- Four of these lie lengthwise on the floor sheet of a drive-on platform and hold up the gratings that a robot's tyres stand on.
- Datum: middle of the platform, z from the top of the floor sheet, which rests on the ground.
- The gratings are 25.4 mm thick, and their tops must be level with edge tubes 53.975 mm high. They reach from y = 231 to 501 on each side; the bearers' middles are at y ±230 and ±489.
- The inner bearers also take the 3 mm edge of a tread plate that ends at y ±230.
- End tubes have their inner faces at x ±1,009.1.
- A 12 mm water hose in an 18 mm sleeve crosses the bearer at y = +489, at x = 161.5 and z = 14.5.
- Wheel load up to 2.3 kN. Wet. 400 a year.

Height is settled by the neighbours: 53.975 less 25.4 leaves 28.575 mm. I take rectangular S235 tube of 25.4 x 28.575 with a 2 mm wall, sawn to 2,018.2 mm, plus 0, minus 1, so that it just fits between the end tubes. The floor sheet supports it all along, so the wheel only squeezes its side walls.

The 25.4 mm width matters at the inner bearers. There the grating overlaps the tube by 11.7 mm, of which 8.7 mm is flat seat and the rest lies over the rounded corner, and the tread plate's edge still lands beside it.

An 18 mm hole goes through both sides for the hose sleeve and leaves about 5 mm of wall above and below. Only one bearer in four needs it, but all are drilled in the same jig, so there is one piece to make. The hole is off the middle, so the welder has to mind which end is in front. The tubes are powder-coated with the welded platform. The powder doesn't reach along their inside, and water that gets in by the holes can stand 3.5 mm deep there on bare steel. So I have the whole inside sprayed with cavity wax through the holes after coating. The farther end is 1,171 mm from the hole, so this takes a flexible lance of 1.2 m with an all-round nozzle. The wax's solvent would swell the EPDM hose sleeve, so the wax dries and the holes' edges are wiped before the sleeve and the gratings go in.

CAD program (build123d, mm):

```python
"""Bearer. The origin is the middle of the tube, 14.29 above the floor sheet; x is as in the platform."""

from build123d import *

T15 = 1.52
TUBE, TUBE_WALL, TUBE_CORNER = 25.4, 2, 1  # width and wall of the tubes, and the radius inside their corners
PLATFORM_REAR = -684
PLATFORM_FRONT = 1385
PLATFORM_L = PLATFORM_FRONT - PLATFORM_REAR
PLATFORM_X = (PLATFORM_FRONT + PLATFORM_REAR) / 2
BEARER_H = 28.575
FILL_X = 512
HOSE_Z = 16
HOSE_HOLE = 18  # also lets in the lance that waxes the inside after coating


def oblong(width, height, radius=0, at=(0, 0)):
    """Sketch of a rectangle with round corners."""
    with BuildSketch() as sketch:
        with Locations(at):
            RectangleRounded(width, height, radius) if radius else Rectangle(width, height)
    return sketch.sketch


def discs(diameter, points=((0, 0),)):
    with BuildSketch() as sketch:
        with Locations(*points):
            Circle(diameter / 2)
    return sketch.sketch


def along_x(sketch, x0, x1, mode=Mode.ADD):
    """Extrudes a (y, z) sketch."""
    extrude(Plane.YZ.offset(x0) * sketch, amount=x1 - x0, dir=(1, 0, 0), mode=mode)


def along_y(sketch, y0, y1, mode=Mode.ADD):
    """Extrudes an (x, z) sketch."""
    extrude(Plane.XZ.offset(-y0) * sketch, amount=y1 - y0, dir=(0, 1, 0), mode=mode)


CUT = Mode.SUBTRACT


def box_tube(along, w, h, wall, start, end):
    """Adds a length of rectangular tube on one of the three axes."""
    along(oblong(w, h, wall + TUBE_CORNER), start, end)
    along(oblong(w - 2 * wall, h - 2 * wall, TUBE_CORNER), start, end, CUT)


with BuildPart() as bearer:
    box_tube(along_x, TUBE, BEARER_H, TUBE_WALL, TUBE - PLATFORM_L / 2, PLATFORM_L / 2 - TUBE)
    along_y(discs(HOSE_HOLE, [(FILL_X - PLATFORM_X, HOSE_Z - T15 - BEARER_H / 2)]), -TUBE, TUBE, CUT)

result = bearer.part
```
